Each wing tip of a drone ends in an upright plate, which is also a rear foot. Two formed plastic half-skins, 0.5 mm thick, make its outside; this piece fills the space and keeps them apart.

Coordinates: x aft, z up from the ground, in mm.
- Outer outline, as corners with their radii: (382, 317) 6; (-14, 335) 170; (-84, 271) 48; (-84, 205) 43; (172, 195) 270; (355, 9) 6; (495, -1) 6.
- The skins' inner faces are 8 mm apart. Their rims curve inward with an inside radius of 4.5 and meet at mid-thickness.
- Discs 32 mm across, at (0, 256) and (164, 267), carry the shaft bushes.
- A solid foot block fills the lower rear corner, behind x = 436. Its top edge runs through (436, 12), (470, 11) and (478, 24) and meets the plate's rear edge at z = 25.
- A 3 g landing puts about 30 N on one foot.
- As light as possible; 40 a year.

The skins carry the load in their own plane; the core only has to stop them from buckling and tie them together. Foam 8 mm thick does that, and most of it can go.

A laser cuts the flat sheet into an outer rim, about 8 mm wide, and a truss of 6 mm webs. The webs run between the two bush discs, the rim and the foot, so each skin is held in small triangles, and is steadied all along the landing load's way up to the bushes.

Each disc sits in a 32.1 mm hole with a 6 mm ring of foam round it, which locates the disc while the glue sets. The corner is notched to the foot block's outline, with a web along its edge.

The outline lies 0.9 mm inside the plate's. A router then rounds the rim from both sides to a radius of 3.95 mm, so that it backs both skins beside their seam. At the seam itself the foam stands 0.4 mm off them, and a bead of gap-filling glue has to close that.

The part in CadQuery (millimetres):

```python
"""Endplate core, drawn flat: x runs aft, y up from the ground, and z = 0 is mid-thickness. Its edge is rounded to back both skins beside their seam."""

import cadquery as cq

GLUE = 0.05
PIVOT_HEIGHT = 256
WING_RAKE = 6.5
FRONT_PIVOT, REAR_PIVOT = (0, 22), (164, 14)
SKIN = 0.5
PLATE_CORNERS = [(382, 317, 6), (-14, 335, 170), (-84, 271, 48), (-84, 205, 43), (172, 195, 270), (355, 9, 6), (495, -0.6, 6)]
PLATE_T = 9
CORE_T, CORE_INSET, CORE_RIM, CORE_WEB = PLATE_T - 2 * SKIN, 0.9, 9, 6
CORE_TRUSS = [[(-84, 238), (0, 256), (10, 196), (82, 261), (110, 190), (164, 267), (185, 165), (255, 240), (262, 102), (345, 165), (325, 38), (400, 95), (425, 4)],
              [(-45, 310), (0, 256), (45, 334), (82, 261), (125, 329), (164, 267), (240, 324), (255, 240), (335, 240), (345, 165), (440, 155), (400, 95), (480, 42)],
              [(0, 256), (164, 267), (255, 240), (345, 165), (400, 95)], [(240, 324), (335, 240), (382, 317)], [(335, 240), (440, 155)]]  # lines of webs as (x, z)
HARD_POINT_D = 32
FOOT_BLOCK = [(436, -10), (510, -10), (510, 30), (478, 24), (470, 11), (436, 12)]  # the part of the sole that is solid


def rounded_polygon(corners):
    face = cq.Face.makeFromWires(cq.Wire.makePolygon([cq.Vector(x, y, 0) for x, y, _ in corners], close=True))
    for x, y, radius in corners:
        if radius:
            corner = min(face.Vertices(), key=lambda v: (v.Center() - cq.Vector(x, y, 0)).Length)
            face = face.fillet2D(radius, [corner])
    return face.outerWire()


def spot(place, *point):
    return (place * cq.Location(point)).toTuple()[0]


WING = cq.Location((0, 0, PIVOT_HEIGHT)) * cq.Location((0, 0, 0), (0, 1, 0), -WING_RAKE) * cq.Location((0, 0, -FRONT_PIVOT[1]))
PIVOTS = [spot(WING, u, 0, v) for u, v in (FRONT_PIVOT, REAR_PIVOT)]


def core_outline(inset=CORE_INSET):
    return cq.Workplane("XY").add(rounded_polygon(PLATE_CORNERS)).toPending().offset2D(-inset)


def core_openings():
    """They leave a rim and a truss of webs, with a ring round each hard point and a notch for the foot block."""
    pivots = [(x, z) for x, _, z in PIVOTS]
    depth = 2 * CORE_T
    base = cq.Workplane("XY", origin=(0, 0, -CORE_T))
    openings = core_outline(CORE_RIM).extrude(depth).translate((0, 0, -CORE_T))
    for line in CORE_TRUSS:
        for (x0, z0), (x1, z1) in zip(line, line[1:]):
            run = cq.Vector(x1 - x0, z1 - z0, 0)
            middle = cq.Plane(origin=((x0 + x1) / 2, (z0 + z1) / 2, -CORE_T), xDir=run, normal=(0, 0, 1))
            openings = openings.cut(cq.Workplane(middle).rect(run.Length, CORE_WEB).extrude(depth))
    return (
        openings
        .cut(base.polyline([(x - CORE_WEB, z + CORE_WEB) for x, z in FOOT_BLOCK]).close().extrude(depth))
        .cut(cq.Workplane("XY", origin=(0, 0, -CORE_T)).pushPoints(pivots).circle(HARD_POINT_D / 2 + CORE_WEB).extrude(depth))
        .union(cq.Workplane("XY", origin=(0, 0, -CORE_T)).polyline(FOOT_BLOCK).close().extrude(depth))
        .union(cq.Workplane("XY", origin=(0, 0, -CORE_T)).pushPoints(pivots).circle((HARD_POINT_D + 0.1) / 2).extrude(depth))
    )


core = (
    core_outline()
    .extrude(CORE_T)
    .translate((0, 0, -CORE_T / 2))
    .faces("|Z")
    .edges()
    .fillet(CORE_T / 2 - GLUE)
    .cut(core_openings())
)

result = core
```
